- Guides the rising stem of a high-vacuum valve, in the middle of the gas stream.
- Datum: the top face of a stainless bridge, 9.53 mm thick, with a 20 mm hole to which the guide is welded.
- The stem is 12.7 mm in diameter and travels 30 mm.
- It runs in two bronze bushes, 16.04 mm outside, 12.8 mm bore and 15 mm long, which are pressed in.
- Above, the valve's disc and shim come down to 8 mm over the datum.
- Below, the stem's yoke rises to 142.5 mm under it.
- The drive can load the stem with up to 13 N m of bending.
- The guide should block as little of the 150 mm port as it can.
- Vacuum of 1e-6 mbar; no pocket may hold air.
- 100 a year.

Bending of 13 N m is best met with a long guide, because the bushes' side loads fall as they move apart. Mine runs from the datum down to 132.5 mm, which leaves 10 mm to the yoke at its highest. The bushes' middles are then 117.5 mm apart, and each takes 13 / 0.1175 = 110 N.

The body is only 22.2 mm thick, so little of the port is lost. Its upper end is turned down to 19.95 mm and enters the bridge's hole from below, up to a shoulder, which sets it square for welding.

Both ends are bored 16 mm for the bushes, with a small lead-in. Between them the bore is 14 mm and clears the stem. A 5 mm cross hole lets that space be pumped out. It is 304 stainless, to match the bridge, and is turned from bar and drilled from both ends.

The part in build123d (millimetres):

```python
"""Stem guide. The datum, the bridge's top face, lies at z = -17.5."""

import math
from build123d import *

X = Vector(1, 0, 0)
Z = Vector(0, 0, 1)
CUT = Mode.SUBTRACT
GUIDE_D = 22.2
GUIDE_TOP = -17.5
GUIDE_END = -150
BRIDGE_T = 9.53
GUIDE_BUSH = 15
GUIDE_NECK = 20


def aim(at, way=Z):
    """A place whose z axis points along way; its x axis stays level."""
    way = Vector(way).normalized()
    return Location(Plane(origin=Vector(at), x_dir=X if abs(way.Z) > 0.999 else Z.cross(way), z_dir=way))


def spread(spots, way=Z, on=Location()):
    return [on * aim(spot, way) for spot in spots]


def holes(d, depth, spots, way=Z):
    with Locations(*spread(spots, way)):
        Cylinder(d / 2, depth, align=(Align.CENTER, Align.CENTER, Align.MIN), mode=CUT)


def profile(plane, points, radii=()):
    with BuildSketch(plane) as sketch:
        Polygon(*points, align=None)
        for point, r in zip(points, radii):
            if r:
                fillet(sketch.vertices().sort_by_distance((*point, 0))[0], r)
    return sketch.sketch


def turned(points, radii=(), mode=Mode.ADD):
    """Revolves a closed (r, z) profile about z."""
    revolve(profile(Plane.XZ, points, radii), Axis.Z, mode=mode)


def stepped(z0, *steps, bore=0, mode=Mode.ADD):
    """A shaft that rises from z0 in steps of (diameter, z at its top)."""
    points = [(bore / 2, z0)]
    for d, top in steps:
        points += [(d / 2, points[-1][1]), (d / 2, top)]
    turned([*points, (bore / 2, points[-1][1])], mode=mode)


def mouth(d, z, side, size=0.5, angle=30):
    """Opens a bore at z with a cone that stands at angle to its axis."""
    foot = z - side * size / math.tan(math.radians(angle))
    turned([(0, z), (d / 2 + size, z), (d / 2, foot), (0, foot)], mode=CUT)


with BuildPart() as piece:
    stepped(GUIDE_END, (GUIDE_D, GUIDE_TOP - BRIDGE_T), (GUIDE_NECK - 0.05, GUIDE_TOP))
    stepped(GUIDE_END, (16, GUIDE_END + GUIDE_BUSH), (14, GUIDE_TOP - GUIDE_BUSH), (16, GUIDE_TOP), mode=CUT)
    mouth(16, GUIDE_TOP, 1, 0.3)
    mouth(16, GUIDE_END, -1, 0.3)
    holes(5, GUIDE_D, [(0, 0, (GUIDE_TOP + GUIDE_END) / 2)], X)  # vent

result = piece.part
```
